In a toy cat a sprung bronze wiper tells the controller how far the hips have turned. Something has to carry it round with the hip shaft: 100,000 a year.

Datum: the shaft's axis, with the wiper's base lying on z = 0 and its fingers pointing to +Y (mm).
- Shaft: steel hexagon, 3.0 across flats, turned 5° clockwise from having two corners on X. The angle must not slip or have play.
- Wiper: 0.1 thick, base from x = 3.7 to 8.1 and y = −10.2 to −6, with a hole for a 1.7 mm screw at (5.9, −8.1). The screw alone won't keep it square.
- Contact board: face at z = 2.3, 1 thick, with a 6.4 hole round the shaft.
- Along the shaft it fills the space between a gear's end at z = 3.1 and the floor of a leg hub's 8.2 recess at z = −4.8.
- Room: radius 16 where the wiper's base swings, but on the far side a boss of the torso comes within 8.6 of the axis; the hub's flange, 13 across, starts at z = −3.6, and behind it the torso's wall lies at z = −4.9 and curves in to about −4.5 where the wiper's screw swings lowest.

Any play between wiper and shaft would shift every posture, so the carrier is pressed on: its hexagonal bore is 2.92 mm on a 3.0 mm shaft, over its 7.9 mm less a 0.4 mm lead-in. Unfilled acetal stretches that far without cracking, and it moulds in one piece.

- The bore is turned by the same 5° as the shaft, which sets the wiper's angle without any adjustment once the carrier is on the right one of the hexagon's six places. They are 60° apart, so the press's nest must hold the carrier by its screw boss.
- The hub is 5.7 mm across at both ends. It passes through the board's hole and into the leg hub's recess, and so acts as the spacer between gear and hub.
- The plate is 1.5 mm thick and lies behind the wiper, clear of the leg hub's flange.
- A fence 0.7 mm high runs along the back of the wiper's base. It doesn't keep the fingers on their tracks while the screw is driven: it reaches only 0.9 mm past the screw on the side that is turned against it, and the wiper's hole is 0.2 mm wider than the screw. So the wiper can turn by 7.5°, which is 1.1 mm at the fingers, and 0.8 mm puts one on the next track. A nest must hold the wiper square until the screw is tight.
- A boss through the plate, 4 mm deep in all, gives the screw its thread. It stands outside the flange's radius.

CAD program (build123d, mm):

```python
"""Wiper carrier. The wiper lies on Z = 0, against a fence, and points to +Y."""

from math import copysign, radians, tan
from build123d import *

WALL = 2
DRAFT = 1
PLAY = 0.1
LEAD_IN = 0.4
SMALL_PILOT = 1.35
SMALL_BOSS = 3.7
FLANK = 20.2  # the outside of the cat's flank; this, HUB_SEAT, JOURNAL_END and WIPER_Z count from the cat's middle
HUB_SEAT = FLANK - WALL - PLAY
SHAFT_AF = 3
SHAFT_GRIP = 0.08
JOURNAL_END = -10.2
ARM_HUB = 5.8
WIPER_ANGLE = 125
WIPER_Z = -13.3
WIPER_BASE = (3.7, 8.1, -10.2, -6)
WIPER_SCREW = (5.9, -8.1)


class Taper(BasePartObject):
    """A boss or hole along Z with draft: d across at z0, growing toward z1."""

    def __init__(self, d, z0, z1, draft=DRAFT, mode=Mode.ADD):
        along = Plane((0, 0, z0), x_dir=(1, 0, 0), z_dir=(0, 0, z1 - z0))
        grown = d / 2 + abs(z1 - z0) * tan(radians(draft))
        super().__init__(Solid.make_cone(d / 2, grown, abs(z1 - z0), along) if draft else Solid.make_cylinder(d / 2, abs(z1 - z0), along), mode=mode)


class Blade(BasePartObject):
    """A rib or pocket along Z with draft: long by thick at z0, growing toward z1."""

    def __init__(self, long, thick, z0, z1, draft=DRAFT, mode=Mode.ADD):
        way, grow = copysign(1, z1 - z0), abs(z1 - z0) * tan(radians(draft))
        corner = Plane((-long / 2, way * thick / 2, z0), x_dir=(1, 0, 0), z_dir=(0, -way, 0))
        super().__init__(Solid.make_wedge(long, abs(z1 - z0), thick, -grow, -grow, long + grow, thick + grow, corner), mode=mode)


def rod(d, z0, z1, mode=Mode.ADD):
    return Taper(d, z0, z1, draft=0, mode=mode)


def lead_in(d, mouth, inward):
    """The countersink of a bore."""
    return Taper(d, mouth + inward * LEAD_IN, mouth, 45, Mode.SUBTRACT)


def hexagon(across_flats, turn=0):
    with BuildSketch() as outline:
        RegularPolygon(across_flats / 2, 6, major_radius=False, rotation=turn)
    return outline.sketch


def shaft_bore(mouth, end, turn=0):
    """The hexagon that is pressed on a cross shaft."""
    extrude(Pos(0, 0, mouth) * hexagon(SHAFT_AF - SHAFT_GRIP, turn), abs(end - mouth), dir=(0, 0, end - mouth), mode=Mode.SUBTRACT)
    lead_in(SHAFT_AF - 0.2, mouth, copysign(1, end - mouth))


x0, x1, y0, y1 = WIPER_BASE
with BuildPart() as carrier:
    with BuildSketch() as plate:
        Polygon((0, 2.5), (-2.5, -1), (x0 - 0.5, y0 - 1.1), (x1, y0 - 1.1), (x1, y1 + 1), align=None)
        fillet(plate.vertices(), 1)
    extrude(amount=-1.5)
    for end in (-HUB_SEAT, JOURNAL_END):
        Taper(ARM_HUB - 0.1, end - WIPER_Z, 0)
    with Locations(((x0 + x1) / 2 - 0.3, y0 - 0.55)):
        Blade(2.4, 1, 0.7, 0)
    with Locations(WIPER_SCREW):
        Taper(SMALL_BOSS, -4, 0)
        rod(SMALL_PILOT, -4, 0, Mode.SUBTRACT)
    shaft_bore(JOURNAL_END - WIPER_Z, -HUB_SEAT - WIPER_Z, -WIPER_ANGLE)

result = carrier.part
```
